- Joins the two uprights of a stacker's mast near the top, and holds the bracket to which the lifting chains are anchored.
- Datum: mast centreline x = 0; depths are measured down from the underside of the crown plate, which it meets.
- Uprights: flat steel front faces from x = 281 to 331 mm on each side, starting 10 mm down.
- Chain bracket behind: eight M12 screws at x = ±30 and ±90, 50 and 150 mm down. It pulls upward with 14.7 kN, 37.5 mm behind the tie's rear face.
- Cable gland M16 x 1.5 at x = 131, 158 mm down; M18 sensor, held by two nuts, at x = 185, 158 mm down.
- Two crane hooks lift the 860 kg truck here. Each needs a 45 mm opening.
- A guard begins 183 mm down.
- 200 a year.

Everything here mounts on one vertical plane, so a single plate does it: S355, 12 mm thick, 638 x 180 mm, laser cut, with the gland's hole tapped. It overlaps each upright by 38 mm and stops 12 mm short of the outer edge, which leaves a ledge for the weld.

The chain pull sits behind the plate and twists it: 14.7 kN x 43.5 mm, measured to the middle of its thickness, = 639 N m, half to each side. The weakest place is on the right, where a lifting hole and the sensor's hole leave about 118 mm of height. There the shear is 320,000 / (118 x 12² / 3) = 56 MPa. At 6 mm it would be nearly four times that.

The hooks get 50 mm holes at x = ±200, outside the bracket's screws, with 30 mm of plate above them. Each tears at 4.2 kN / (2 x 30 x 12) = 6 MPa. The faces under the bracket and its screw heads stay bare, so that the joint's grip doesn't rest on paint.

CAD program (CadQuery, mm):

```python
"""Mast tie. z is the height above the floor, with the crown's underside at 1530; the rear face lies on y = 0, and the front looks to -y."""

import cadquery as cq

HANDS = (1, -1)
CLEAR = {3: 3.4, 4: 4.5, 5: 5.5, 6: 6.6, 8: 9, 10: 11, 12: 13.5, 16: 17.5, 20: 21}  # clearance holes for metric screws


def grid(xs, ys):
    return [(x, y) for x in xs for y in ys]


def mirrored(*points):
    return [(hand * x, y) for x, y in points for hand in HANDS]


OUTER_X = 331
CROWN_Z = 1530
TIE_Z = 1350
TIE_T = 12
TIE_GLAND_Z = 1372
LIFTING_EYES = mirrored((200, 1475))
TOP_SWITCH = (185, TIE_GLAND_Z)
SHEAVE_X = 131
YOKE_SCREWS = grid((-90, -30, 30, 90), (1380, 1480))

tie = (
    cq.Workplane("XZ")
    .moveTo(0, (TIE_Z + CROWN_Z) / 2)
    .rect(2 * (OUTER_X - 12), CROWN_Z - TIE_Z)
    .pushPoints(YOKE_SCREWS)
    .circle(CLEAR[12] / 2)
    .pushPoints([(SHEAVE_X, TIE_GLAND_Z)])
    .circle(16 / 2)  # M16 x 1.5
    .pushPoints([TOP_SWITCH])
    .circle(18.5 / 2)
    .pushPoints(LIFTING_EYES)
    .circle(50 / 2)
    .extrude(TIE_T)
)

result = tie
```
